- The moving rear part of a drone's left tail panel. It steers in pitch and yaw.
- Travel: 28° up, 20° down.
- Datum: the panel's root and the hinge axis, which runs 1.5 mm under the upper surface.
- Gap in the panel: from the root to 324 mm out. Chord behind the hinge: 52 mm at the inner end, 33 mm at the outer. The panel is about 13 and 9 mm thick there.
- Three hinges, 62, 180 and 295 mm out, each with a 2.5 mm shank that is glued in and ends 15 mm from the axis.
- Control horn 35 mm out: a 12 x 20 mm base against a seat 9.3 mm below the axis, and a 5 mm post 12.5 mm behind it. A 12 x 20 mm backing plate sits on top, 2.8 mm below the axis.
- Torque: 0.08 N m in flight, up to 0.53 N m if the servo stalls at the end of travel.
- Made 2,000 times a year; weight at the tail is costly.

The surface is small: about 0.086 L, or 13 g in 150 g/L foam. Coring it would save a few grams and cost torsional stiffness, so it is moulded solid. The trailing edge is 2.6 mm thick.

It is 320.5 mm long, which leaves 1.5 mm free at the root and 2 mm at the outer end. The front face slopes back 25° below the hinge axis, more than the 20° of down travel. Above the axis it falls away at 58°, so the thin upper lip clears the panel at 28° up.

Notches at the three hinges give the knuckles room, and 2.6 mm holes take the shanks with glue.

At the horn, recesses from above and below leave 6.5 mm of foam between the two plates, with a hole for the post. The plates spread the horn's load over 12 x 20 mm on each side. The lower recess runs out to the front edge, so that the horn's blade can reach forward under the hinge.

The model, in CadQuery:

```python
"""Ruddervator left. The origin is the panel's leading edge at its root: x forward, y outboard, z up from the chord plane. The hinge axis lies 168 mm behind it at the inner end and 197 mm at the outer."""

import math
import cadquery as cq

GLUE = 0.1  # bond line
PLUG_DRAFT = 3  # knuckle notches
TAIL = [
    (0, 0, -220), (60, -16, -222), (124, -33, -224), (188, -50, -226), (248, -66, -228), (288, -77, -229.3), (310, -87, -230),
    (325, -99, -230.3), (339, -119, -230.5), (351, -151, -230.3), (359, -180, -229), (364, -202, -224)]
SYMMETRIC = (0.15, 0.14, 0.13, 0.11)
TRAILING_EDGE = 2.6
RUDDERVATOR = dict(hinge=(-168, -197), ends=(0.5, 323), horn=35, points=(62, 180, 295), pitch=-2.9, relief=58)
SLOT = 2
HINGE_DEPTH = 1.5
HINGE_GAP = 0.2
MOVING_BEVEL = 25
HINGE_D = 2.5
HINGE_L = 15
HINGE_DROOP = 18.5
HORN_X, HORN_PLATE, HORN_FLOORS, HORN_POST_D = -12.5, (12, 20), (-9.3, -2.8), 5


def tan(degrees):
    return math.tan(math.radians(degrees))


def pocket(at, length, width, r, floor, mouth, draft, grow=0.0):
    """A rectangular prism along z that has its size at its floor and widens toward its mouth."""
    ends = []
    for z in sorted((floor, mouth)):
        more = 2 * (grow + tan(draft) * abs(z - floor))
        end = cq.Sketch().rect(length + more, width + more)
        if r:
            end = end.vertices().fillet(r + grow)
        ends.append(end.moved(cq.Location((0, 0, z))))
    return cq.Workplane(cq.Plane(at)).placeSketch(*ends).loft(ruled=True)


def faired(rows, count):
    """The rows with count - 1 more between each two, on smooth curves."""
    steps = [math.dist(a, b) for a, b in zip(rows, rows[1:])]
    rates = [[(v - u) / h for u, v in zip(a, b)] for a, b, h in zip(rows, rows[1:], steps)]
    slopes = [[(p * k + q * h) / (h + k) for p, q in zip(a, b)] for a, b, h, k in zip(rates, rates[1:], steps, steps[1:])]
    slopes = [[2 * p - q for p, q in zip(rates[0], slopes[0])], *slopes, [2 * p - q for p, q in zip(rates[-1], slopes[-1])]]
    return [tuple(a + (b - a) * t * t * (3 - 2 * t) + h * t * (1 - t) * (p * (1 - t) - q * t) for a, b, p, q in zip(rows[k], rows[k + 1], slopes[k], slopes[k + 1]))
            for k, h in enumerate(steps) for t in (i / count for i in range(count))] + [rows[-1]]


def row_at(rows, x):
    fine = faired(rows, 8)
    a, b = next((a, b) for a, b in zip(fine, fine[1:]) if b[0] >= x)
    return tuple(u + (v - u) * (x - a[0]) / (b[0] - a[0]) for u, v in zip(a, b))


def foil_z(row, x, side):
    """Height of an aerofoil's upper (1) or lower (-1) surface."""
    _, nose, tail = row
    t = max((nose - x) / (nose - tail), 0)
    weight = sum(w * math.comb(3, i) * t ** i * (1 - t) ** (3 - i) for i, w in enumerate(SYMMETRIC))
    return side * (weight * math.sqrt(t) * (1 - t) * (nose - tail) + TRAILING_EDGE * t / 2)


def foil_point(row, u):
    """u runs from -1 at the lower trailing edge round the nose to 1."""
    x = row[1] + (row[2] - row[1]) * u * u
    return cq.Vector(x, row[0], foil_z(row, x, 1 if u > 0 else -1))


def aerofoil(row):
    points = [foil_point(row, k / 12) for k in range(-12, 13)]
    return cq.Wire.assembleEdges([
        cq.Edge.makeSpline(points, parameters=[float(k) for k in range(25)]),
        cq.Edge.makeLine(points[-1], points[0]),
    ])


def hinge_frame(rows, surface):
    """On the hinge line at the horn: x forward, y outboard along the hinge."""
    (x0, x1), (y0, y1) = surface["hinge"], surface["ends"]
    line = [(x0 + (x1 - x0) * (y - y0) / (y1 - y0), y) for y in (surface["horn"], surface["points"][-1])]
    a, b = (cq.Vector(x, y, foil_z(row_at(rows, y), x, 1) - HINGE_DEPTH) for x, y in line)
    forward = (b - a).cross(cq.Vector(0, 0, 1))
    return cq.Location(cq.Plane(a, forward, forward.cross(b - a))) * cq.Location((0, 0, 0), (0, 1, 0), -surface["pitch"])


def surface_block(frame, surface):
    side = [(-HINGE_GAP, 0), (-HINGE_GAP - 30 * tan(MOVING_BEVEL), -30), (-75, -30), (-75, 15), (-HINGE_GAP - 15 * tan(surface["relief"]), 15)]
    y0, y1 = surface["ends"]
    prism = cq.Workplane("XZ", origin=(0, 400, 0)).polyline(side).close().extrude(500)
    brick = cq.Workplane("XY").box(400, y1 - y0 - SLOT, 400, centered=False).translate((-400, y0 + SLOT / 2, -100))
    return cq.Workplane(obj=prism.val().moved(frame)).intersect(brick)


def hinge_hole(at):
    """A blind hole along x with its drill point."""
    d, depth = HINGE_D + GLUE, HINGE_L + 3
    side = [(-2, 0), (-2, d / 2), (depth - 2, d / 2), (depth - 2 + 0.3 * d, 0)]
    return cq.Workplane(cq.Plane(at)).polyline(side).close().revolve(360, (0, 0, 0), (1, 0, 0))


def make_ruddervator_left():
    """The control surface: body, hollows from below, drilled holes."""
    frame = hinge_frame(TAIL, RUDDERVATOR)
    skin = cq.Solid.makeLoft([aerofoil(row) for row in faired(TAIL, 2)])
    body = cq.Workplane(obj=skin).intersect(surface_block(frame, RUDDERVATOR))

    plate_at = frame * cq.Location((HORN_X, 0, 0))
    body = body.cut(pocket(plate_at, *HORN_PLATE, 1, HORN_FLOORS[1], 5, 4, 0.2))

    seat_length = HORN_PLATE[0] / 2 - HORN_X
    seat_at = frame * cq.Location((-seat_length / 2, 0, 0))
    body = body.cut(pocket(seat_at, seat_length, HORN_PLATE[1], 0, HORN_FLOORS[0], -20, 4, 0.2))

    post = cq.Solid.makeCone(
        (HORN_POST_D + GLUE) / 2, (HORN_POST_D + 1.2) / 2, HORN_FLOORS[1] - HORN_FLOORS[0] + 1.5,
        cq.Vector(HORN_X, 0, HORN_FLOORS[1] + 0.5), cq.Vector(0, 0, -1))
    body = body.cut(cq.Workplane(obj=post.moved(frame)))

    points = [frame * cq.Location((0, y - RUDDERVATOR["horn"], 0)) for y in RUDDERVATOR["points"]]
    for at in points:
        body = body.cut(pocket(at, 4, 3, 0, 4, -22, PLUG_DRAFT))
    for at in points:
        body = body.cut(hinge_hole(at * cq.Location((0, 0, 0), (0, 1, 0), 180 - HINGE_DROOP)))
    return body


result = make_ruddervator_left()
```
